The vertical slide of a dispensing head runs inside a channel body that needs closing at its lower end, on 400 machines a year. Measured from the centreline and the plane of the rail seats, the body's end face is 92 mm wide and reaches from 12 ahead to 28 behind, with M4 screw ports 38.5 either side, 20.5 behind. The plate also holds the lower end of a front cover, a channel 75 wide with 3 mm walls, whose inner face lies 31 ahead, whose side edges stop 26 ahead and which has clearance holes for M3 screws 14 either side, 4 mm below the body's end; the cover may be pushed with 50 N, and a workpiece can pass close underneath.

The cover's screws come in from the front, so this plate needs threads in its edge. At 8 mm thick, an M3 thread in the middle of the edge keeps 2.5 mm of metal on each side. A folded sheet would need nuts there.

I mill it from 6061-T6 plate. The rear part follows the body, 92 mm wide. In front it narrows to a tongue of 68.6 mm, which fits inside the cover with 0.2 mm of play at each side and meets its inner face. The push on the cover therefore goes straight into the tongue and not into the screws. The shoulders stop 3 mm short of the cover's side edges.

Two M4 screws hold the plate to the body. Their heads sink 4.2 mm, so nothing hangs below the plate to catch the work, and 3.8 mm remains under them. The inner corners have a radius of 3.5 mm for the cutter.

The part in FreeCAD (millimetres):

```python
"""Z bottom plate, drawn upside down: z = 0 lies against the body's end, z = 8 is the underside.

y counts toward the rear from the plane of the rail seats; the constants for body and cover count forward from it.
"""

import math
import FreeCAD as App
import Part
from FreeCAD import Vector

PLAY = 0.2  # at the edge of a plate that lies between two others
Z_W = 92
Z_BACK = -28
Z_PORT = (38.5, -20.5)
END_PLATE_T, END_PLATE_FRONT = 8, 26
Z_COVER_W, Z_COVER_TOP, Z_COVER_T, Z_COVER_SCREWS = 75, 34, 3, 28
CORE = {3: 2.5, 4: 3.3, 5: 4.2, 6: 5}
CLEARANCE = {3: 3.4, 4: 4.5, 5: 5.5, 6: 6.6}
COUNTERBORE = {3: 6, 4: 8, 5: 9.5}
POINT = 118  # drill point
DOWN = Vector(0, 0, -1)
PLUS_Y = Vector(0, 1, 0)


def counterbored(body, size, points, along, depth, sink):
    for at in points:
        body = body.cut(Part.makeCylinder(CLEARANCE[size] / 2, depth, at, along))
        body = body.cut(Part.makeCylinder(COUNTERBORE[size] / 2, sink, at, along))
    return body


def tapped_blind(body, size, points, along, depth):
    r = CORE[size] / 2
    core_depth = depth + 2 * (size - CORE[size])
    point = r / math.tan(math.radians(POINT / 2))
    for at in points:
        body = body.cut(Part.makeCylinder(size / 2, depth, at, along))
        body = body.cut(Part.makeCylinder(r, core_depth, at, along))
        body = body.cut(Part.makeCone(r, 0, point, at + along * core_depth, along))
    return body


def centred(length):
    return -length / 2, length / 2


def end_plate():
    tongue, front = Z_COVER_W / 2 - Z_COVER_T - PLAY, Z_COVER_TOP - Z_COVER_T
    shoulder = 3 - END_PLATE_FRONT
    body = Part.makeBox(Z_W, -Z_BACK - shoulder, END_PLATE_T, Vector(-Z_W / 2, shoulder, 0))
    body = body.fuse(Part.makeBox(2 * tongue, shoulder + front, END_PLATE_T, Vector(-tongue, -front, 0))).removeSplitter()
    corners = [Vector(side * tongue, shoulder, END_PLATE_T / 2) for side in (-1, 1)]
    return body.makeFillet(3.5, [e for e in body.Edges if any(e.CenterOfMass.distanceToPoint(p) < 0.01 for p in corners)])


plate = end_plate()
plate = counterbored(plate, 4, [Vector(side * Z_PORT[0], -Z_PORT[1], END_PLATE_T) for side in (-1, 1)], DOWN, END_PLATE_T, 4.2)
plate = tapped_blind(plate, 3, [Vector(x, Z_COVER_T - Z_COVER_TOP, END_PLATE_T / 2) for x in centred(Z_COVER_SCREWS)], PLUS_Y, 7)

result = plate
Part.show(result)
```
